When a mower is refuelled, spilt petrol collects in a cup round the filler and runs away through a hose. This part takes the petrol from the hose and lets it drip to the ground in front of the electrics box, away from engine and generator. The mower's deck is lowered for refuelling, because when raised it reaches under the box.

- It is carried by the box's front, an upright sheet of 2 mm mild steel. Positions are from that sheet's lower edge.
- The hose is 8 mm inside and 12 mm outside. It comes down from a point 346 mm above the edge and 80 mm ahead of the sheet.
- The hose must push on by about 20 mm without touching the sheet.
- Petrol must leave below the edge, so that it can't creep into the box's seams.
- It runs by gravity alone: no low spot may hold petrol.
- Engine vibration, mud and washing; 300 a year.

An 8 mm steel tube with a 1 mm wall fits the hose directly and can be welded to the sheet, so there is no clip to shake loose.

The lower 45 mm is straight and lies flat against the box. It ends 8 mm below the edge, where the petrol drips free. If the tube stayed straight, the hose could not go on, since its wall stands 2 mm proud all round. So the upper end leans out by 15 degrees, toward the hose. After a 45 mm leg, with 20 mm of hose pushed on, the tube has moved about 7 mm away from the sheet where the hose ends.

The single bend has a 24 mm radius, three times the tube's diameter, which an ordinary bender makes without flattening it. Every part of the run slopes down, so nothing stays inside. The pipe is coated with the frame, and not masked: the soft hose seals on the paint, while bare steel would rust under it.

The model, in FreeCAD:

```python
"""Drain pipe.

The origin is the middle of its mouth, 8 mm below the sheet's lower edge and 4 mm ahead of the sheet; y points to the sheet, z up.
"""

import math

import FreeCAD as App
import Part
from FreeCAD import Vector

DRAIN_D = 8
DRAIN_WALL = 1
DRAIN_LEGS = (45, 45)
DRAIN_LEAN = 15
DRAIN_BEND = 24


def drain_path():
    """Up the box's front, then leaning out for the hose."""
    def on_bend(angle):
        a = math.radians(angle)
        return Vector(0, DRAIN_BEND * (math.cos(a) - 1), DRAIN_LEGS[0] + DRAIN_BEND * math.sin(a))

    lean = math.radians(DRAIN_LEAN)
    start, end = on_bend(0), on_bend(DRAIN_LEAN)
    tip = end + Vector(0, -math.sin(lean), math.cos(lean)) * DRAIN_LEGS[1]
    return Part.Wire([
        Part.LineSegment(Vector(0, 0, 0), start).toShape(),
        Part.Arc(start, on_bend(DRAIN_LEAN / 2), end).toShape(),
        Part.LineSegment(end, tip).toShape(),
    ])


def rod(radius):
    profile = Part.Wire([Part.makeCircle(radius)])
    return drain_path().makePipeShell([profile], True, False)


pipe = rod(DRAIN_D / 2).cut(rod(DRAIN_D / 2 - DRAIN_WALL))

result = pipe
Part.show(result)
```
